- Carries the side steps of an unmanned snow rover, one step at each end. 4 needed a year.
- Lies across a welded steel floor plate, 380 mm wide, centred on the vehicle's middle line, and is joined to it.
- Each step is held by one vertical M8 bolt, 405 mm from the middle line. The step's outer edge is at 448 mm.
- Worst load: a 100 kg fitter on the outer edge of one step, with this bearer taking all of it.
- A sprung engine plate lies 40 mm above the floor plate; its screw heads hang 10 mm below it. At the rear one of a vehicle's two bearers, two of these M10 screws, with heads 16 mm wide, stand 20 mm in front of the tube's centre line, 80 mm either side of the middle line.
- Snow, meltwater, -40 °C.

The fitter's 1,000 N acts 258 mm outside the floor plate's edge, so the bearer sees 258 N m there. I take 30 x 30 x 2 mm square tube in S235: with its rounded corners its section modulus is 1,865 mm³, which gives 138 MPa against a yield of 235.

It is sawn square to 860 mm, 25 mm past each bolt, and welded to the floor plate. A bolt tightened across a hollow tube would squash it. The two cross holes are therefore 12.1 mm, to take a 12 mm sleeve that is welded in and carries the clamping force. Powder coating follows the welding.

The tube's top comes level with the engine plate's screw heads. Any screw directly beside the tube needs a low head. At the rear bearer there are two: standard heads, 10 mm high, reach 15 + 8 - 20 = 3 mm over the tube with no gap in height, and strike it as soon as the engine's mounts give. I therefore ask the engine plate's designer for M10 low-head cap screws to DIN 7984 in these two places, of the same length: their 6 mm heads leave 4 mm. The tube needs no notch. The model below shows only the tube, without the screws.

The model, in build123d:

```python
"""Step bearer. The tube lies along z, with its middle at the origin; y is up."""

from math import hypot
from build123d import *

def about(half, centre=0):
    return centre - half, centre + half


CUT = Mode.SUBTRACT
TUBE, TUBE_WALL = 30, 2
SLEEVE_HOLE = 12.1
BEARER_LENGTH = 860
STEP_BOLT_Y = 405


def outline(points, r=0, plane=Plane.XY):
    """A closed sketch. Its corners take the radius r, or their own third number."""
    with BuildSketch(plane) as sketch:
        Polygon(*[p[:2] for p in points], align=None)
        radii = [p[2] if len(p) > 2 else r for p in points]
        for radius in sorted(set(radii) - {0}):
            corners = [p for p, own in zip(points, radii) if own == radius]
            fillet([v for v in sketch.vertices() if any(hypot(v.X - p[0], v.Y - p[1]) < 1e-4 for p in corners)], radius)
    return sketch.sketch


def pad(points, zs, r=0, plane=Plane.XY, mode=Mode.ADD):
    extrude(outline(points, r, plane.offset(zs[0])), amount=zs[1] - zs[0], dir=plane.z_dir, mode=mode)


def oblong(us, vs):
    return [(us[0], vs[0]), (us[1], vs[0]), (us[1], vs[1]), (us[0], vs[1])]


def block(xs, ys, zs, r=0, mode=Mode.ADD):
    pad(oblong(xs, ys), zs, r, mode=mode)


def bosses(d, centres, zs, plane=Plane.XY, mode=Mode.ADD):
    with Locations(*[plane.location * Pos(u, v, (zs[0] + zs[1]) / 2) for u, v in centres]):
        Cylinder(d / 2, abs(zs[1] - zs[0]), mode=mode)


def side_bosses(d, centres, ys, mode=Mode.ADD):
    bosses(d, centres, (-ys[1], -ys[0]), Plane.XZ, mode)


def side_holes(d, centres, ys):
    side_bosses(d, centres, ys, CUT)


def box_tube(size, wall, zs):
    block(about(size / 2), about(size / 2), zs, wall + 1)
    block(about(size / 2 - wall), about(size / 2 - wall), zs, 1, CUT)


with BuildPart() as bearer:
    box_tube(TUBE, TUBE_WALL, about(BEARER_LENGTH / 2))
    side_holes(SLEEVE_HOLE, [(0, z) for z in about(STEP_BOLT_Y)], about(TUBE))

result = bearer.part
```
